A 2 mm sheet guard runs round the foot of our floor vehicle, and its corners are cut at 45°. Shoes and pallets strike these corners. Design the piece that backs the guard there. Take 250 N at the middle of the cut.

Seen from inside, the guard has an end face, a slanted face 75.5 mm long between its bends, and a side face. Its screws are M5, all on one level, 33 mm above the guard's lower edge:

- end face: 62 mm before the first bend;
- slanted face: two, 30 mm apart, about its middle;
- side face: 37 mm past the second bend. This screw also clamps a second 2 mm guard that overlaps from outside.

All screws are driven from outside, with no access behind. The four corners must take the same piece, 240 a year. It stays indoors, near a floor that is mopped.

A strap that follows the guard round both bends turns a blow on the thin corner into a load on two straight faces. It is 3 mm galvanised sheet, 30 mm high, laser cut and bent twice by 45°. At 250 N on the 75.5 mm span the strap alone sees 250 × 75.5/4 = 4,700 Nmm over 45 mm³, or 105 MPa, and the guard helps.

The four M5 holes are tapped in the strap, because no one can reach a nut behind it. Three millimetres give nearly four turns. The strap runs 14 mm past the outer screws.

The holes lie on the strap's middle line, so it can be turned upside down. That makes one piece fit left and right corners. Zinc on the sheet's faces stands the mopping without a paint step, and tumbling breaks the cut edges.

The model, in build123d:

```python
"""Plinth brace: the strap behind a cut corner of the guard, which is called plinth here.

x runs along the end face from the vehicle's middle, y inward from that face's outside; z = 0 is the screws' level, 33 mm above the guard's lower edge.
"""

from functools import cache
from build123d import *

PLINTH_X = 745
PLINTH_Y = 350
PLINTH_CUT = 55
PLINTH_T = 2
PLINTH_LAP_X = 653
BRACE_T, BRACE_H, BRACE_END_Y, BRACE_PAIR, PLINTH_LAP = 3, 30, 231, 30, 14  # a strap behind each cut corner takes the knocks
X, Y, Z = Vector(1, 0, 0), Vector(0, 1, 0), Vector(0, 0, 1)
HANGING = (Align.CENTER, Align.CENTER, Align.MAX)


def on(x, y, z, up=Z, along=None):
    """A place whose z axis is up and whose x axis is along."""
    return Plane((x, y, z), x_dir=along or (Y if abs(Vector(up).X) > 0.9 else X), z_dir=up).location


def upright(depth):
    """A plane parallel to a face of the body: x to the right, y up, z outward."""
    return on(0, depth, 0, -Y)


def outline(corners):
    """A sketch through corners (x, y) or (x, y, radius)."""
    points = [c[:2] for c in corners]
    clockwise = sum(a[0] * b[1] - b[0] * a[1] for a, b in zip(points, points[1:] + points[:1])) < 0
    with BuildSketch() as sketch:
        Polygon(*(points[::-1] if clockwise else points), align=None)
        for x, y, radius in (c for c in corners if len(c) > 2):
            fillet(sketch.vertices().sort_by_distance((x, y, 0))[0], radius)
    return sketch.sketch


def beside(points, distance, closed=False):
    """The corners of a path moved to its left."""
    result, count = [], len(points)
    for k, point in enumerate(points):
        here = Vector(point[:2])
        ways = [(here - Vector(points[k - 1][:2])).normalized()] if k or closed else []
        ways += [(Vector(points[(k + 1) % count][:2]) - here).normalized()] if k < count - 1 or closed else []
        a, b = Z.cross(ways[0]), Z.cross(ways[-1])
        corner = here + (a + b) * (distance / (1 + a.dot(b)))
        result.append((corner.X, corner.Y))
    return result


def bent(path, thickness, radius):
    """The section of a sheet that is bent along this middle line, with that inside radius."""
    sides = []
    for side in (1, -1):
        corners = beside(path, side * thickness / 2)
        for k in range(1, len(path) - 1):
            turn = (Vector(path[k]) - Vector(path[k - 1])).cross(Vector(path[k + 1]) - Vector(path[k])).Z
            corners[k] += (radius if turn * side > 0 else radius + thickness,)
        sides += corners[::side]
    return outline(sides)


def holes(place, spots, diameter, depth):
    """Holes that go down from a plane."""
    with Locations(*[place * Pos(x, y) for x, y in spots]):
        Cylinder(diameter / 2, depth, align=HANGING, mode=Mode.SUBTRACT)


LAP_Y = PLINTH_Y - 1.5 * PLINTH_T
PLINTH_CORNER = [(LAP_Y - PLINTH_CUT + PLINTH_T / 2, PLINTH_T / 2), (LAP_Y, PLINTH_CUT), (LAP_Y, PLINTH_X - PLINTH_LAP_X + PLINTH_LAP)]  # the sheet's middle line
CUT_FACE = on(*(Vector(PLINTH_CORNER[0]) + Vector(PLINTH_CORNER[1])) / 2, X - Y, X + Y) * Pos(0, 0, PLINTH_T / 2)
BRACE_SCREWS = [upright(0) * Pos(BRACE_END_Y, 0), *[CUT_FACE * Pos(s * BRACE_PAIR / 2, 0) for s in (-1, 1)], on(PLINTH_Y, PLINTH_X - PLINTH_LAP_X, 0, X)]


@cache
def make_plinth_brace():
    with BuildPart() as part:
        extrude(bent(beside([(BRACE_END_Y - PLINTH_LAP, PLINTH_T / 2), *PLINTH_CORNER], (PLINTH_T + BRACE_T) / 2), BRACE_T, BRACE_T), amount=BRACE_H / 2, both=True)
        for seat in BRACE_SCREWS:
            holes(seat, [(0, 0)], 5, 2 * PLINTH_T + BRACE_T)
    return part.part


result = make_plinth_brace()
```
